This is the shell of a conveyor roller on a fruit harvester, turning a rubber belt 400 mm wide at 0.2 m/s; 80 are needed a year. The belt slides on a bed whose top lies 63.5 mm above the roller's axis and must run onto the roller without a step, and the shell sits between the flanges of two steel end pieces, 404 mm apart, whose spigots are turned to suit its bore. The roller turns in bearings 440 mm apart, the two runs of the belt pull with 1 kN each, a driven roller passes 46 N m, and fruit juice and rain reach it.

The bed's height settles the outside: 2 × 63.5 = 127 mm, so the belt leaves the bed level. That is a size sold as precision tube, round enough to run as it comes, and the shell is only sawn from it and bevelled at its ends.

Load hardly matters. With 2 kN spread over the belt's width and 1 kN on each bearing, the bending moment in the middle is 1,000 × 0.22 − 1,000 × 0.1 = 120 N m. A 3 mm wall has a section modulus of 35 cm³, so the stress is about 3.4 MPa. The wall is kept at 3 mm because both end pieces are welded in all round, and that joint also passes the drive torque.

The ends are cut square at 404 mm. The belt then has 2 mm of steel beyond each edge before the flanges. That is too little for a weld on a plain end: a 3 mm fillet in the corner of tube and flange would reach 1 mm under the belt's edge. So the tube's outer edges are bevelled 2 mm at 45°, and the weld fills the bevel and is dressed flush with the tube. The inner 1 mm of the wall stays square and stands against the flange. Even if only 1 mm of the weld's depth holds, the 46 N m shear it with less than 2 MPa. S235 welds well to the ends, and paint after welding protects the whole roller.

CAD program (CadQuery, mm):

```python
"""Roller tube."""

import cadquery as cq

ROLLER_D = 127
INCLINE_WIDTH = 400
ROLLER_FLANGE = (134, 3)
WELD_BEVEL = 2  # at 45 degrees; the weld to each end piece fills it and is dressed flush, clear of the belt


def make_roller_tube(width):
    r, length = ROLLER_D / 2, width + 10 - 2 * ROLLER_FLANGE[1]
    return (
        cq.Workplane("XZ")
        .polyline([(r - 3, 0), (r - WELD_BEVEL, 0), (r, WELD_BEVEL),
                   (r, length - WELD_BEVEL), (r - WELD_BEVEL, length), (r - 3, length)])
        .close()
        .revolve(360, (0, 0, 0), (0, 1, 0))
    )


result = make_roller_tube(INCLINE_WIDTH)
```
